Wires run through the middle of a robot's forearm joint, inside a hollow shaft that spins at up to 3,750 rpm. They need a lining that turns with the forearm instead.

Zero is the output face of the joint's reducer; plus is toward the motor side. The output has a 28 mm recess, 2 mm deep, to centre the lining. The hollow shaft and its belt pulley have a 19 mm bore from 2.5 to 65 mm, and screw heads on the pulley reach 68 mm. Behind the output face the forearm leaves a pocket 40.5 mm across and 2 mm deep, and then a 22 mm hole. The bundle is about 7 mm thick, in a braid, and twists 190° each way. The joint is greased. 60 a year.

The lining rubs on a moving harness and may touch a spinning shaft, so I want a slippery plastic that turns well: acetal, from bar.

The tube is 17 mm outside, which leaves 1 mm all round in the 19 mm shaft, and 14 mm inside, twice the bundle's thickness, so the wires can twist freely. It ends at 72 mm, 4 mm past the pulley's screw heads, to keep the wires off them.

A collar 2 mm long and 0.08 mm over size presses into the 28 mm recess and centres the tube. Behind it a flange, 40 mm across and 1.8 mm thick, within 0.05 mm, lies in the forearm's pocket. It is shut in there when the joint is bolted up, so the tube needs no screws. It has 0.2 mm of play in the pocket's depth. A flange of the full 2 mm would have none: only 0.05 mm too thick, it would hold the joint's faces apart, and the joint's screws would clamp on plastic. The pressed collar holds the tube in place. The flange is opened to 22 mm to match the hole behind it, and the corners are chamfered 0.4 mm where length allows.

The part in build123d (millimetres):

```python
"""Roll cable tube. The reducer's output face, the brief's zero, lies at z = -36 here; plus z is toward the motor side."""

import functools
from collections import namedtuple
from build123d import *

LEAD_IN = 0.5
SOFT_PRESS = 0.08
PITCH = {3: 0.5, 4: 0.7, 5: 0.8, 6: 1, 8: 1.25, 10: 1.5, 12: 1.75, 16: 1.5}  # ISO coarse, but for M16 x 1.5
CLEARANCE = {3: 3.4, 4: 4.5, 5: 5.5, 6: 6.6, 8: 9, 10: 11, 12: 13.5}
Reducer = namedtuple("Reducer", "size ratio outer inner length step out_circle in_circle screw count in_count gear hub bore recess grams mean peak")  # the last two in N m
SIZE_17 = Reducer(17, 50, 80, 62, 36, 12, 74, 54, 3, 8, 8, 44, 33, 19, 42, 800, 34, 44)
ROLL_FLANGE = (40, 1.8)  # diameter, thickness (within 0.05); the pocket is 2 deep, so the joint's faces meet first
EX, EY, EZ = Vector(1, 0, 0), Vector(0, 1, 0), Vector(0, 0, 1)
ON_FLOOR = (Align.CENTER, Align.CENTER, Align.MIN)
CUT = Mode.SUBTRACT


def frame(at, axis, x=None):
    """The place whose z runs along axis."""
    axis = Vector(axis).normalized()
    x = Vector(x or (EY if abs(axis.X) > 0.5 else EX))
    return Plane(at, x_dir=x - axis * x.dot(axis), z_dir=axis).location


def polygon(points, radius=0):
    with BuildSketch() as shape:
        with BuildLine():
            Polyline(*points, close=True)
        make_face()
        if radius:
            fillet(shape.vertices(), radius)
    return shape.sketch


def rod(at, axis, d, length, mode=Mode.ADD):
    with Locations(frame(at, axis)):
        Cylinder(d / 2, length, align=ON_FLOOR, mode=mode)


def spun(profile, mode=Mode.ADD):
    """A profile (radius, z) revolved about z."""
    revolve(Plane.XZ * polygon(profile), Axis.Z, mode=mode)


def stepped(outside, inside=(), edge=LEAD_IN):
    """The profile of a turned piece from its steps (diameter, from, to), with its outer corners chamfered."""
    inside = inside or [(0, outside[0][1], outside[-1][2])]
    points = [Vector(d / 2, z) for d, *ends in outside for z in ends] + [Vector(d / 2, z) for d, *ends in inside for z in ends][::-1]
    profile = []
    for before, p, after in zip(points[-1:] + points, points, points[1:] + points[:1]):
        if edge and p.X > 0 and (p - before).cross(after - p).Z > 0 and min((p - before).length, (after - p).length) > 2.4 * edge:
            profile += [p + (q - p).normalized() * edge for q in (before, after)]
        else:
            profile.append(p)
    return [(p.X, p.Y) for p in profile]


Cut = namedtuple("Cut", "kind at axis d depth")


def cuts(kind, place, d, depth, points=((0, 0),), z=0):
    plane = Plane(place)
    return [Cut(kind, plane.from_local_coords((x, y, z)), plane.z_dir, d, depth) for x, y in points]


def tap_depth(cut):
    return cut.depth + (2 * PITCH[cut.d] if cut.kind == "nut" else 0)


def tap_drill(cut):
    """Diameter and full depth of the hole under a thread."""
    return round(cut.d - PITCH[cut.d] + 0.01, 1), tap_depth(cut) + 2 * PITCH[cut.d]


@functools.cache
def cutter(kind, d, depth):
    r = d / 2
    with BuildPart() as tool:
        if kind in ("tap", "nut"):
            cut = Cut(kind, None, None, d, depth)
            (core, deep), depth = tap_drill(cut), tap_depth(cut)
            spun([(0, 0), (r, 0), (r, -depth), (core / 2, -depth), (core / 2, -deep), (0, -deep - 0.3 * core)])
        elif kind in ("ream", "mark"):
            deep = depth + (kind == "ream")
            spun([(0, 0), (r, 0), (r, -deep), (0, -deep - 0.3 * d)])
        elif kind == "fit":
            spun([(0, 0), (r + LEAD_IN, 0), (r, -LEAD_IN), (r, -depth), (0, -depth)])
        else:
            rod((0, 0, 0), EZ if kind == "seat" else -EZ, d, depth)
    return tool.part


def machine(features):
    for kind in ("seat", "fit", "bore", "drill", "mark", "ream", "nut", "tap"):
        if tools := [frame(c.at, c.axis) * cutter(c.kind, c.d, c.depth) for c in features if c.kind == kind]:
            add(tools, mode=CUT)


Turned = namedtuple("Turned", "profile cuts", defaults=((),))


def turned_tube(unit, bore, flange, thick, points=()):
    """Keeps the harness off the fast hollow shaft. Its collar centres it in the reducer's output, and its flange is screwed to that or shut in behind it."""
    back, foot, top = -unit.length - thick, -unit.length, unit.length
    profile = stepped([(flange, back, foot), (unit.bore + 9 + SOFT_PRESS, foot, foot + 2), (unit.bore - 2, foot + 2, top)], [(bore + 8, back, foot), (bore, foot, top)], 0.4)
    return Turned(profile, cuts("drill", frame((0, 0, back), -EZ), CLEARANCE[3], thick + 0.5, points))


ROLL_TUBE = turned_tube(SIZE_17, 14, *ROLL_FLANGE)
piece = ROLL_TUBE

with BuildPart() as part:
    spun(piece.profile)
    machine(piece.cuts)

result = part.part
```
